- One side wall of a two-wheeled classroom robot, used indoors; 5,000 a year.
- Points are (y, z) in mm: rearward from the axle, up from the floor.
- Gearmotor on the inner face: shaft at (0, 33), body rising 35° rearward; 4 mm peg 11 along it, M3 screws 20.5 along, ±8.75 across, heads 2.4 high. Wheel hub 5.8 outside that face, its 8.6 boss 1.2.
- Cover rising 43.4°: 2.9 mm pin at (-63, 42.8), headed 3.6 mm peg 65 further up. Open, it pushes 40 N at (-52, 46).
- Front plate: front at y -79; snaps 11.2 high, centred at z 17.6.
- Battery box, 69 × 18.5, 5 inboard: foot at (-10.8, 45.5), rising 39°; a hand presses 15 N, 62 up it.
- Servo 12.2 × 22.8 at (-67, 18.5), screws 27.8 apart. The robot's only one sits in the right wall, the mirror image of this left one, whose window stays empty.
- The front end slides on floor and 2 mm mats; rearing must stop within 6°.

So many neighbours meet this wall that I mould it in ABS, with every bracket, lug and rib standing off the inner face. The mould then opens there without slides. The wall is 3 mm thick, pocketed to a 1.8 mm web with a 2 mm rim and 1.2 mm ribs.

The toe has a 17.5 mm radius, so it rides up a mat's edge. The tail's lowest point is 38 mm behind the axle and 3 mm up: it clears the mat and stops rearing at 4.6°.

The motor screws' heads are sunk 1 mm, which leaves 1.4 mm to the hub.

The battery box slides under two lips. A hollow post under it, 25 mm from its foot, takes the hand's push: 15 × 37 / 21 + 15 = 41 N, about 24 MPa at its root. ABS yields near 40 MPa.

A forked catch takes the cover's peg, and a lug stops the open cover.

The part in build123d (millimetres):

```python
"""Left side panel. Drawn in the side view, with the inner face on z = 0 and the outer at +z: x and y here are the brief's y and z."""

import math
from build123d import *

WALL = 3  # all four panels
DRAFT = 1
EDGE = 0.4  # radius of the edges that a hand meets
PLAY = 0.2  # between mouldings
LEAD_IN = 0.4  # chamfer where a piece enters
CRUSH, CRUSH_R = 0.1, 0.5  # how far a crush rib stands into what it grips, and its radius
INNER = 36.5  # from the middle to a side panel's inner face
PCB = 1.6
WHEEL_R = 33
AXLE = (0, WHEEL_R)
BOSS_D = 8.6
MOTOR_TILT = 35
TT_W = 22.5
TT_FRONT = -11.3
TT_NECK = 37
TT_HOLES = [(20.5, -8.75), (20.5, 8.75)]
TT_PEG, TT_PEG_D = 11, 4
HEAD_SEAT_D, HEAD_SUNK = 6.2, 1  # the motor screws' heads are sunk to clear the wheel
HINGE, LID_SLOPE, LID_OPEN = (-63, 42.8), 43.4, 52
PIN_D, EYE_R = 3, 3.5
HEEL_L = 12
HEEL_TOE = 1.6
HEEL_KNEE = (3.6, -7)
LUG_H, LUG_END = 3, 14  # the lug that the heel under the lid meets when the lid is open
LATCH_U = 65
LATCH_NECK = 3.6
LATCH_HEAD = 8
NIB = 0.4  # how far each side panel springs out to let the lid's nib pass
WEB, RIM, RIB, RIB_ROOT, POCKET_R = 1.8, 2, 1.2, 0.4, 0.6
TOE_Y, TOE_R, KEEL_RISE = -85.8, 17.5, 14.5
KEEL_Y, KEEL_R = -9, 20
TAIL_Y, TAIL_GAP, TAIL_R = 38, 3, 6  # the tail's lowest point: it stops the robot rearing, and leaves the wheels on the floor at a ramp's foot
BACK_EDGE = [(30, 38, 6), (14.5, 57, 4), (10, 70.3, 1), (-8.5, 88.3, 1)]
HORN_T, HORN_H = 1.8, 2  # the catch's two horns
NOSE_BACK = -57.5  # ahead of this the panel has its full thickness
KNOT = (-31, 40)  # where the ribs meet
RIB_ENDS = [(-52, 52), (-58, 14), (-19, 12)]
CRADLE, CRADLE_H = (-6, 14), 3  # a rib along the gearbox's flank, which clocks it
BACKING_T, BACKING_H = 1.8, 5.5  # a rib behind the face plate's bar
FACE_Y = -79
BAR = (7.7, 25.3)
TAB_Z = 17.6
TAB_H = 11.2
SERVO = (-67, 18.5)  # middle of the window
SERVO_PITCH = 27.8
SERVO_PILOT = 1.6
SERVO_WINDOW = (12.7, 23.5)
BOX_FOOT, BOX_TILT = (-10.8, 45.5), 39
BOX_W = 63
BOX_H = 18.5
BRACKET_T, BRACKET_IN, BRACKET_PLAY, GUSSET_FOOT = 1.8, 11.5, 0.3, 5
BRACKET_LIP, KEEPER, KEEPER_FLARE, GUSSETS = 9, (14, 26), 2.5, (1, 17, 24)  # the keeper is a second lip, further up the box
GUIDES, RAMP = [(13, -1, 16), (4, 16, 29)], 30  # ribs beside the box: across, from, to; and the angle of the bracket's lead-ins
SHELF_L, SHELF_IN, SHELF_T, SHELF_LEDGE = 21.2, 16, 1.8, 4  # a shelf under the box
BUMPER_D, BUMPER_H, BUMPER_SQUEEZE = 7.9, 2.2, 0.4  # a stock rubber dome on it presses the box against the lips
BUMPER_AT, BUMPER_IN, BUMPER_SUNK = 16, 11.5, 0.5
POST_AT, POST_D = 25, 5.6
HIGH = (Align.CENTER, Align.CENTER, Align.MAX)


def slanted(origin, angle, along, across):
    """A point of the side view, given along and across a line that rises at an angle."""
    c, s = math.cos(math.radians(angle)), math.sin(math.radians(angle))
    return (origin[0] + along * c - across * s, origin[1] + along * s + across * c)


def on_lid(u, v):
    return slanted(HINGE, LID_SLOPE, u, v)


def on_motor(along, across):
    return slanted(AXLE, MOTOR_TILT, along, across)


def on_box(along, across):
    return slanted(BOX_FOOT, BOX_TILT, along, across)


def corner_round(a, centre, radius, b):
    """The corner, with its radius, of an outline that runs anticlockwise from a round that circle to b."""
    turns = [math.degrees(math.atan2(p[1] - centre[1], p[0] - centre[0]) + way * math.acos(radius / math.dist(p, centre))) for p, way in ((a, 1), (b, -1))]
    half = (turns[1] - turns[0]) % 360 / 2
    return (*slanted(centre, turns[0] + half, radius / math.cos(math.radians(half)), 0), radius)


def rounded(*corners):
    """A polygon through (x, y) or (x, y, radius)."""
    with BuildSketch() as shape:
        Polygon(*[c[:2] for c in corners], align=None)
        for x, y, radius in (c for c in corners if len(c) == 3):
            fillet(shape.vertices().sort_by_distance((x, y, 0))[0], radius)
    face = shape.face()
    return face if face.normal_at().Z > 0 else -face


def both_sides(*corners):
    """The corners of a right half, followed by their mirror images."""
    return [*corners, *[(-c[0], *c[1:]) for c in reversed(corners)]]


def drafted(sketch, height, angle=DRAFT):
    """A sketch on z = 0 raised to that height, with all its sides leaning in."""
    with BuildPart() as body:
        extrude(sketch, height, dir=(0, 0, 1))
        draft(body.faces() - body.faces().filter_by(Plane.XY), Plane.XY, angle)
    return body.part


def hanging_rib(profile, thick):
    """A rib along x that hangs from z = 0, with draft on both flanks. The profile's y is its depth."""
    with BuildPart() as rib:
        extrude(Plane(origin=(0, 0, 0), x_dir=(1, 0, 0), z_dir=(0, 1, 0)) * profile, thick / 2, both=True)
        draft(rib.faces().filter_by(Plane.XZ), -Plane.XY, DRAFT / 2)
    return rib.part


def strip(a, b, width):
    """A band with round ends from a to b."""
    with BuildSketch() as band:
        with Locations(((a[0] + b[0]) / 2, (a[1] + b[1]) / 2)):
            SlotCenterToCenter(math.dist(a, b), width, rotation=math.degrees(math.atan2(b[1] - a[1], b[0] - a[0])))
    return band.sketch


def crush_rib(length):
    """A round rib along z with a tapered start."""
    with BuildPart() as rib:
        with BuildSketch(Plane.XZ):
            Polygon((0, 0), (CRUSH_R / 2, 0), (CRUSH_R, 0.8), (CRUSH_R, length), (0, length), align=None)
        revolve(axis=Axis.Z)
    return rib.part


def side_outline():
    """The wedge: toe, keel, tail, back edge, catch block, the lid's seat and the nose."""
    rise, slope = math.radians(KEEL_RISE), math.radians(LID_SLOPE)
    toe_z = TOE_R * (1 - 1 / math.cos(rise) - math.tan(rise))  # the toe's round touches the floor
    keel = (KEEL_Y, toe_z + (KEEL_Y - TOE_Y) * math.tan(rise))
    nose = on_lid(0, WALL / 2)
    reach = LATCH_NECK / 2 + PLAY / 2 + HORN_T
    return rounded(
        (TOE_Y, toe_z, TOE_R), (*keel, KEEL_R), corner_round(keel, (TAIL_Y, TAIL_GAP + TAIL_R), TAIL_R, BACK_EDGE[0][:2]), *BACK_EDGE,
        (*on_lid(LATCH_U + reach, HORN_H), 1), (*on_lid(LATCH_U - reach, HORN_H), 0.6), (*on_lid(LATCH_U - reach - 0.6, -WALL / 2), 1),
        (*on_lid(EYE_R + 0.5, -WALL / 2), 1.2), on_lid(2, WALL / 2),
        (TOE_Y, nose[1] + (TOE_Y - nose[0]) * math.tan(slope), 1))


def stop_lug():
    """Lies under the shut lid and its board. Its front face is where the heel's toe comes to when the lid is open."""
    under = -WALL / 2 - PCB - 2 * PLAY
    toe, knee = (Vector(slanted((0, 0), LID_OPEN, *p)) for p in ((HEEL_TOE, -HEEL_L), HEEL_KNEE))
    high = toe + (knee - toe) * (under - toe.Y) / (knee.Y - toe.Y) * 0.7
    return [on_lid(*p) for p in ((toe.X, toe.Y), (LUG_END, toe.Y), (LUG_END, under), (high.X, under), (high.X, high.Y))]


def bumper_seat():
    """How far across from the box's underside the bumper's seat lies at the side panel, before its draft."""
    return BUMPER_SQUEEZE - BUMPER_H + BUMPER_IN * math.tan(math.radians(DRAFT / 2))


def catch_groove():
    """Runs across the inner face of the catch's upper horn, for the lid's nib"""
    with BuildPart() as groove:
        with Locations(Location(on_lid(LATCH_U, 0), LID_SLOPE)):
            Box(LATCH_HEAD, 2 * NIB + 0.3, NIB + 0.3, align=(Align.MIN, Align.CENTER, Align.MIN))
    return groove.part


def side_pockets():
    """The recess of the inner face, less the rim, the ribs and the pads under the motor."""
    lip = BOX_H + BRACKET_T / 2
    stop = -BRACKET_T / 2
    ribs = [(KNOT, end) for end in RIB_ENDS] + [
        (KNOT, on_box(stop, BOX_H / 2)), (on_box(stop, lip), on_lid(44, 0)), (on_box(stop, lip), on_box(32, lip)),
        (on_box(stop, stop), on_motor(0, 0))]
    with BuildSketch() as pockets:
        add(rounded((NOSE_BACK, -10), (2 * TAIL_Y, -10), (2 * TAIL_Y, 60), on_lid(100, -WALL / 2 - RIM), on_lid(-20, -WALL / 2 - RIM)))
        add(offset(side_outline(), -RIM, mode=Mode.PRIVATE), mode=Mode.INTERSECT)
        with Locations((NOSE_BACK, 0)):
            Rectangle(40, 120, align=(Align.MAX, Align.CENTER), mode=Mode.SUBTRACT)
        for a, b in ribs:
            add(strip(a, b, RIB), mode=Mode.SUBTRACT)
        for a, b in (((stop, stop), (stop, lip)), ((stop, lip), (KEEPER[1] + KEEPER_FLARE, lip))):
            add(strip(on_box(*a), on_box(*b), BRACKET_T + 0.6), mode=Mode.SUBTRACT)
        pad = [(-BRACKET_T - 0.3, 0), (-BRACKET_T - 0.3, -9), (POST_AT, -9), (POST_AT, 0)]  # under the shelf
        add(rounded(*[on_box(*p) for p in pad]), mode=Mode.SUBTRACT)
        across, start, end = GUIDES[-1]
        add(strip(on_box(start, across - 0.6), on_box(end, across - 0.6), 3.6), mode=Mode.SUBTRACT)
        add(offset(rounded(*stop_lug()), 0.4, mode=Mode.PRIVATE), mode=Mode.SUBTRACT)
        with Locations(on_box(POST_AT, -BRACKET_PLAY - POST_D / 2)):
            Circle(POST_D / 2 + 0.5, mode=Mode.SUBTRACT)
        for _, across in TT_HOLES:  # the motor's seat
            add(strip(on_motor(TT_FRONT, across), on_motor(TT_NECK, across), RIB), mode=Mode.SUBTRACT)
        add(strip(on_motor(TT_FRONT, TT_HOLES[0][1]), on_motor(TT_FRONT, TT_HOLES[1][1]), RIB), mode=Mode.SUBTRACT)
        add(strip(on_motor(0, 0), on_motor(TT_PEG, 0), TT_PEG_D + 3), mode=Mode.SUBTRACT)
        with Locations(AXLE):
            Circle(TT_HOLES[1][1], mode=Mode.SUBTRACT)
        for along, across in TT_HOLES:
            add(strip(on_motor(along, across), on_motor(TT_NECK, across), HEAD_SEAT_D + 2.4), mode=Mode.SUBTRACT)
        for pocket in pockets.faces():  # round the corners
            add(pocket, mode=Mode.SUBTRACT)
            add(offset(offset(pocket, -POCKET_R, mode=Mode.PRIVATE), POCKET_R, mode=Mode.PRIVATE))
    return pockets.sketch


neck = LATCH_NECK / 2 + PLAY / 2
outside = Plane.XY.offset(WALL)
with BuildPart() as panel:
    with BuildSketch(mode=Mode.PRIVATE) as outline:
        add(side_outline())
        with Locations(HINGE):
            Circle(EYE_R)
    add(drafted(outline.sketch, WALL))
    fillet(panel.faces().sort_by(Axis.Z)[-1].edges(), EDGE)
    extrude(side_pockets(), WALL - WEB, dir=(0, 0, 1), mode=Mode.SUBTRACT)
    fillet(panel.faces().filter_by(Plane.XY).filter_by_position(Axis.Z, WALL - WEB - 0.1, WALL - WEB + 0.1).edges(), RIB_ROOT)
    # Catch: two horns beside the latch peg
    catch = both_sides((neck, -WALL / 2), (neck, WALL / 2 - EDGE), (neck + 0.3, HORN_H + 0.1))
    extrude(rounded(*[on_lid(LATCH_U + u, v) for u, v in catch]), WALL, mode=Mode.SUBTRACT)
    add(catch_groove(), mode=Mode.SUBTRACT)
    # Servo window between two pilot holes
    with BuildSketch(outside):
        with Locations(SERVO):
            Rectangle(*SERVO_WINDOW)
    extrude(amount=-WALL, taper=DRAFT / 2, mode=Mode.SUBTRACT)
    # Slot for the face plate's tongue and prongs, with a lead-in
    for z, grow in ((0, 2 * LEAD_IN), (LEAD_IN, 0), (WALL, 0.04)):
        with BuildSketch(Plane.XY.offset(z)):
            with Locations((FACE_Y + WALL + PLAY, TAB_Z)):
                Rectangle(WALL + PLAY + grow / 2, TAB_H + PLAY - 0.04 + grow, align=(Align.MAX, Align.CENTER))
    loft(ruled=True, mode=Mode.SUBTRACT)
    with Locations(outside):
        with Locations(HINGE):
            CounterSinkHole((PIN_D + PLAY) / 2, PIN_D / 2 + 0.7, WALL, 90)
        with Locations(*[(SERVO[0], SERVO[1] + side * SERVO_PITCH / 2) for side in (-1, 1)]):
            CounterSinkHole(SERVO_PILOT / 2, SERVO_PILOT / 2 + 0.2, WALL, 90)
        with Locations(AXLE):
            Hole(BOSS_D / 2 + 1, WALL)  # the hub's boss runs free in it
        with Locations(*[on_motor(*hole) for hole in TT_HOLES]):
            CounterBoreHole(1.7, HEAD_SEAT_D / 2, HEAD_SUNK, WALL)  # M3
    # Lead-ins on the inner face for the lid's pin and the gearbox's peg; three crush ribs hold the gearbox until it is screwed
    for at, d in ((HINGE, PIN_D), (on_motor(TT_PEG, 0), TT_PEG_D)):
        with Locations(Location((*at, 0), (180, 0, 0))):
            CounterSinkHole((d + PLAY) / 2, (d + PLAY) / 2 + LEAD_IN, WALL, 90)
    with Locations((*on_motor(TT_PEG, 0), 0.2)):
        with PolarLocations(TT_PEG_D / 2 - CRUSH + CRUSH_R, 3):
            add(crush_rib(WALL - 0.2))
    flank = -(TT_W + PLAY + RIB) / 2
    extrude(strip(on_motor(CRADLE[0], flank), on_motor(CRADLE[1], flank), RIB).moved(Pos(0, 0, WALL - WEB)), -CRADLE_H - WALL + WEB, taper=DRAFT / 2)
    chamfer(panel.faces().sort_by(Axis.Z)[0].edges(), 0.3)
    # Rib behind the face plate's bar: two crush ribs on it press the plate's tongue against the front of the slot
    back = FACE_Y + WALL
    with BuildSketch():
        with Locations((back + PLAY + BACKING_T / 2, sum(BAR) / 2)):
            Rectangle(BACKING_T, BAR[1] - BAR[0])
    extrude(amount=-BACKING_H, taper=DRAFT / 2)
    chamfer(panel.faces().sort_by(Axis.Z)[0].edges(), LEAD_IN)
    with Locations(*[(back - CRUSH + CRUSH_R, z, LEAD_IN - BACKING_H) for z in (BAR[0] + 0.8, BAR[1] - 0.8)]):
        add(crush_rib(BACKING_H))
    # Lug that stops the open lid
    extrude(-rounded(*stop_lug()), LUG_H, taper=DRAFT / 2)
    # Bracket for the battery box: an end stop, and two gusseted lips over the box, each with a lead-in; between them the panel's peak can spring
    lean = (INNER - BOX_W / 2 + 2) * math.tan(math.radians(DRAFT / 2))  # what the draft takes off where the box bears
    lip, rise = BOX_H - lean, math.tan(math.radians(RAMP))
    top, mouth = lip + BRACKET_T, (KEEPER[1] + KEEPER_FLARE, lip + KEEPER_FLARE * rise)
    bracket = [(-BRACKET_T, 0), (lean, 0), (lean, lip), (BRACKET_LIP - 1, lip), (BRACKET_LIP, lip + rise), (BRACKET_LIP, top), (-BRACKET_T, top)]
    keeper = [(KEEPER[0], lip), (KEEPER[1], lip), mouth, (mouth[0], mouth[1] + 1.2), (KEEPER[1] - 0.5, top), (KEEPER[0], top)]
    for section in (bracket, keeper):
        extrude(-rounded(*[on_box(*p) for p in section]), BRACKET_IN, taper=DRAFT / 2)
    gusset = rounded((0, 0), (GUSSET_FOOT, 0), (GUSSET_FOOT, WALL - WEB), (BRACKET_T / 2 - 0.2, WALL - WEB + BRACKET_IN - 0.5), (0, WALL - WEB + BRACKET_IN - 0.5))
    with Locations(*[Location((*on_box(along, lip + BRACKET_T / 2), WALL - WEB), (0, 0, BOX_TILT + 90)) for along in GUSSETS]):
        add(hanging_rib(gusset, RIB))
    # The shelf: a ledge at the end stop, and a channel that seats the bumper
    seat, near, far = bumper_seat(), BUMPER_AT - BUMPER_D / 2 - PLAY, BUMPER_AT + BUMPER_D / 2 + PLAY
    shelf = [(-BRACKET_T, -BRACKET_PLAY - SHELF_T), (SHELF_LEDGE - 1, -BRACKET_PLAY - SHELF_T), (near - 2, seat - SHELF_T), (SHELF_L, seat - SHELF_T),
             (SHELF_L, seat + BUMPER_SUNK), (far, seat + BUMPER_SUNK), (far, seat), (near, seat), (near, seat + BUMPER_SUNK), (near - 1.5, seat + BUMPER_SUNK),
             (SHELF_LEDGE, -BRACKET_PLAY), (lean, -BRACKET_PLAY), (lean, SHELF_LEDGE), (-BRACKET_T, SHELF_LEDGE)]
    extrude(-rounded(*[on_box(*p) for p in shelf]), SHELF_IN, taper=DRAFT / 2)
    # Two ramped ribs beside the box keep it in the middle
    tall = INNER - BOX_W / 2 - PLAY
    for across, start, end in GUIDES:
        guide = rounded((start, 0), (end, 0), (end, WALL - WEB), (end - tall / rise, WALL - WEB + tall), (start + 0.1, WALL - WEB + tall))
        with Locations(Location((*on_box(0, across), WALL - WEB), (0, 0, BOX_TILT))):
            add(hanging_rib(guide, RIB + 0.2))
    # Hollow post under the box
    with Locations(on_box(POST_AT, -BRACKET_PLAY - POST_D / 2)):
        Cone(POST_D / 2 - 0.1, POST_D / 2, BRACKET_IN, align=HIGH)
        with Locations((0, 0, WALL - WEB)):
            Cone(1.5, 1.38, BRACKET_IN + WALL - WEB, align=HIGH, mode=Mode.SUBTRACT)

result = panel.part
```
